One beam carries the twelve-nozzle head of a coil winder. Sizes are from its middle, rear face and lower edge.

- Rear: two lift carriages, 140 to 200 mm either side, from 43 mm up; the lift nut's housing, 60 wide, 54 to 84 up; hose posts 253 left and 233 right.
- Ends: side plates at 447 mm either side, 130 high against the beam and hanging 118 below it, reaching 108 forward, carry the nozzle bar, whose axis lies 78 below the lower edge. Sensor brackets stand on top beside them.
- Front: a fascia, 656 wide, and two faces for a cutter unit, 333 to 377 either side.
- A fixed sheet tongue, 168 wide, hangs from above, 16.5 to 18 mm ahead of the rear face. At top lift it ends 37 mm up; the beam then sinks 70 mm.

Parting twelve wires pulls with 150 N in any level direction, half at each end. The head moves at 200 mm/s, so weight counts. 150 a year.

The beam must reach 894 mm across and 102 mm forward at its ends, but is thin between. From solid that is 894 x 102 x 130 mm, a 32 kg billet. At 150 a year a sand pattern pays, so I cast it in A356 with 2° draft and 3 mm fillets, then machine the seats.

The middle is 20 mm deep. Five pockets from the front leave a 10 mm floor for the screws into carriages, nut housing and hose posts; their heads sit on spot faces over 8 mm. A parting pull bends each end with 75 x 0.267 = 20 N m. The upper and lower rims alone, 43 mm together, see 20,000 / (43 x 20² / 6) = 7 N/mm². Taken at the nozzle bar's axis, 78 + 65 = 143 mm below the beam's mid-height, the pull also twists each end with 75 x 0.143 = 11 N m. The 10 mm floor alone sees 3 x 11,000 / (130 x 10²) = 2.5 N/mm² from that.

The end arms taper from 16 to 14.6 mm, with M8 threads for the side plates, and hollow gussets stiffen their corners. The upper rim is cut 6 mm deep over the middle pocket, so the tongue slides behind the fascia. The cutter's pads stand 1.5 mm proud.

The model, in FreeCAD:

```python
"""Head beam."""

import math

import FreeCAD as App
import Part
from FreeCAD import Vector

RIGHT = Vector(1, 0, 0)
BACK = Vector(0, 1, 0)
FRONT = Vector(0, -1, 0)
UP = Vector(0, 0, 1)


def pm(half, centre=0):
    return (centre - half, centre + half)


def mid(span):
    return (span[0] + span[1]) / 2


def size(span):
    return span[1] - span[0]


def inset(span, by):
    return (span[0] + by, span[1] - by)


def sides(*xs):
    return [side * x for side in (-1, 1) for x in xs]


def grid(xs, ys, zs):
    """Every point with one value from each axis."""
    return [Vector(x, y, z) for x in xs for y in ys for z in zs]


PITCH = {3: 0.5, 4: 0.7, 5: 0.8, 6: 1, 8: 1.25, 10: 1.5, 16: 2}
CLEARANCE = {3: 3.4, 4: 4.5, 5: 5.5, 6: 6.6, 8: 9, 10: 11}
COUNTERBORE = {3: 6.5, 4: 8, 5: 10, 6: 11, 8: 15, 10: 18}
LIFT_RAIL_AT = 180
HEAD_CARRIAGE_Y = (340, 352)
LIFT_NUT_Z = (1137, 1167)
BEAM_HALF, BEAM_Y, BEAM_Z, BEAM_WEB = 447, (320, HEAD_CARRIAGE_Y[0]), (1083, 1213), 8
BEAM_ARM_X, BEAM_ARM_FRONT, BEAM_ARM_ROUND, GUSSET, GUSSET_T = (431, BEAM_HALF), 238, 8, (408, 279), 14
BEAM_END = [
    (BEAM_ARM_FRONT, BEAM_Z[0], BEAM_ARM_ROUND),
    (BEAM_Y[1], BEAM_Z[0], 0),
    (BEAM_Y[1], BEAM_Z[1], 0),
    (BEAM_ARM_FRONT, BEAM_Z[1], BEAM_ARM_ROUND),
]
BEAM_PAD_X, BEAM_PAD_T = (333, 377), 1.5
BEAM_POCKET_Z, BEAM_POCKETS = (1103, 1190), ((-320, -205), (-195, -100), (-90, 90), (100, 195), (205, 320))
DRAFT, CAST_FILLET, SPOT_FACE, TONGUE_WAY = 2, 3, 2, 6
BEAM_PAD_HOLES = grid(sides(342, 369), [BEAM_Y[0] - BEAM_PAD_T], (1103, 1200))
FASCIA_Y = (316, BEAM_Y[0])
SENSOR_BRACKET_X = (432, 446)
ANCHOR_PIN = (273, 1256)
HOSE_POST_X = (-262, -244)
HOSE_GUIDE_X = (214, 252)

# Screw patterns: d, length, grip (what is clamped), way (toward the head), where each thread begins, counterbore depth
BEAM_SCREWS = (6, 18, BEAM_WEB, FRONT, grid(sides(150, LIFT_RAIL_AT), [BEAM_Y[1]], (1134, 1179)), SPOT_FACE)
BEAM_NUT_SCREWS = (5, 20, BEAM_WEB, FRONT, grid(pm(24), [BEAM_Y[1]], pm(8, mid(LIFT_NUT_Z))), SPOT_FACE)
HOSE_POST_SCREWS = (5, 16, BEAM_WEB, FRONT, grid((mid(HOSE_POST_X), mid(HOSE_GUIDE_X)), [BEAM_Y[1]], (1155, 1177)), SPOT_FACE)
FASCIA_SCREWS = (4, 12, size(FASCIA_Y), FRONT, grid(pm(306), [BEAM_Y[0]], (1094, 1196)) + [Vector(0, BEAM_Y[0], 1094)], 0)
ANCHOR_SCREWS = (5, 16, 7, UP, grid(sides(mid(SENSOR_BRACKET_X)), pm(18, ANCHOR_PIN[0]), [BEAM_Z[1]]), 0)
SIDE_PLATE_SCREW_D, SIDE_PLATE_SCREWS_Y, SIDE_PLATE_SCREWS_Z = 8, (248, 308), (1106, 1188)


def block(xs, ys, zs):
    return Part.makeBox(size(xs), size(ys), size(zs), Vector(xs[0], ys[0], zs[0]))


def prism(corners, way):
    """An outline of corners (point, radius), extruded."""
    points = [point for point, radius in corners]
    solid = Part.Face(Part.makePolygon(points + points[:1])).extrude(way)
    for point, radius in corners:
        if radius:
            middle = point + way * 0.5
            edges = [e for e in solid.Edges if e.CenterOfMass.distanceToPoint(middle) < 0.01]
            solid = solid.makeFillet(radius, edges)
    return solid


def drilled(span, d, places):
    """Blind holes toward the back, with the drill's point."""
    depth = size(span)
    tools = []
    for at in places:
        tools.append(Part.makeCylinder(d / 2, depth, at, BACK).fuse(
            Part.makeCone(d / 2, 0, 0.3 * d, at + BACK * depth, BACK)))
    return tools


def rounded_rectangle(xs, ys, radius, z):
    (x0, x1), (y0, y1) = inset(xs, radius), inset(ys, radius)
    centres = [(x1, y1), (x0, y1), (x0, y0), (x1, y0)]
    arcs = [Part.makeCircle(radius, Vector(x, y, z), UP, 90 * i, 90 * i + 90) for i, (x, y) in enumerate(centres)]
    edges = []
    for arc, following in zip(arcs, arcs[1:] + arcs[:1]):
        edges += [arc, Part.makeLine(arc.Vertexes[-1].Point, following.Vertexes[0].Point)]
    return Part.Wire(edges)


def cast_pocket(ys, xs, zs):
    """A hollow that opens toward the front, drawn at its floor, with draft and fillets."""
    depth = size(ys)
    grown = depth * math.tan(math.radians(DRAFT))
    floor = rounded_rectangle(xs, zs, 2 * CAST_FILLET, 0)
    mouth = rounded_rectangle(inset(xs, -grown), inset(zs, -grown), 2 * CAST_FILLET + grown, depth)
    hollow = Part.makeLoft([floor, mouth], True, True)
    hollow = hollow.makeFillet(CAST_FILLET, [e for e in hollow.Edges if abs(e.CenterOfMass.z) < 0.001])
    place = App.Placement(Vector(0, ys[1], 0), App.Rotation(RIGHT, 90))
    return hollow.transformed(place.toMatrix())


def screw_holes(d, length, grip, way, places, sink):
    """Counterbore, clearance hole, thread two pitches past the tip, and the tap drill two pitches further."""
    tapped_to = grip - length - 2 * PITCH[d]
    steps = [
        (tapped_to, 0, d),
        (tapped_to - 2 * PITCH[d], tapped_to, round(d - PITCH[d], 1)),
        (0, grip, CLEARANCE[d]),
    ]
    if sink:
        steps.append((grip, grip + sink, COUNTERBORE[d]))
    return [Part.makeCylinder(width / 2, end - start, at + way * start, way) for at in places for start, end, width in steps]


def beam_blank(front):
    """The beam without its holes; front: its face at the height of the pads."""
    (face, rear), inner, lean = BEAM_Y, BEAM_ARM_X[0], math.tan(math.radians(DRAFT))
    tip, ramp = inner + lean * (GUSSET[1] - BEAM_ARM_FRONT), face - front
    outline = [
        (0, front, 0),
        (BEAM_PAD_X[1] + BEAM_PAD_T - ramp, front, 0),
        (BEAM_PAD_X[1] + BEAM_PAD_T, face, 0),
        (GUSSET[0], face, 2 * CAST_FILLET),
        (inner, GUSSET[1], 2 * CAST_FILLET),
        (tip, BEAM_ARM_FRONT, CAST_FILLET),
        (BEAM_HALF, BEAM_ARM_FRONT, 0),
        (BEAM_HALF, rear, 0),
        (0, rear, 0),
    ]
    half = prism([(Vector(x, y, BEAM_Z[0]), radius) for x, y, radius in outline], UP * size(BEAM_Z))
    half = half.cut(cast_pocket((GUSSET[1] - 10, face + 1), (GUSSET[0] - 8, inner - 2.5), inset(BEAM_Z, GUSSET_T + 1)))
    blank = half.fuse(half.mirror(Vector(0, 0, 0), RIGHT)).removeSplitter()
    for xs in BEAM_POCKETS:
        blank = blank.cut(cast_pocket((front, rear - BEAM_WEB - SPOT_FACE), xs, BEAM_POCKET_Z))
    return blank


front, top = BEAM_Y[0], BEAM_Z[1]
beam = beam_blank(front - BEAM_PAD_T)
beam = beam.common(prism([(Vector(-BEAM_HALF, y, z), radius) for y, z, radius in BEAM_END], RIGHT * (2 * BEAM_HALF)))
beam = beam.cut(block(pm(BEAM_PAD_X[0]), (front - BEAM_PAD_T, front), BEAM_Z))  # leaves two pads for a cutter unit
beam = beam.cut(block(inset(BEAM_POCKETS[2], CAST_FILLET), (front, front + TONGUE_WAY), (BEAM_POCKET_Z[1] - 10, top)))  # the fixed sheet tongue passes here
beam = beam.cut(drilled((front - BEAM_PAD_T, front + 12), 5, BEAM_PAD_HOLES))
for screws in (BEAM_SCREWS, BEAM_NUT_SCREWS, HOSE_POST_SCREWS, FASCIA_SCREWS, ANCHOR_SCREWS):
    beam = beam.cut(screw_holes(*screws))
for side in (-1, 1):
    start = BEAM_ARM_X[0] - 2 * CAST_FILLET
    places = grid([side * start], SIDE_PLATE_SCREWS_Y, SIDE_PLATE_SCREWS_Z)
    beam = beam.cut([Part.makeCylinder(SIDE_PLATE_SCREW_D / 2, BEAM_HALF - start, at, RIGHT * side) for at in places])  # M8

# The origin is level with the lower edge, midway between the arms' tips and the rear face, so 51 mm ahead of the rear face; datum is where that lies in the machine, from which the sizes above are taken
datum = Vector(0, mid((BEAM_ARM_FRONT, BEAM_Y[1])), BEAM_Z[0])
result = beam.removeSplitter().translated(datum * -1)
Part.show(result)
```
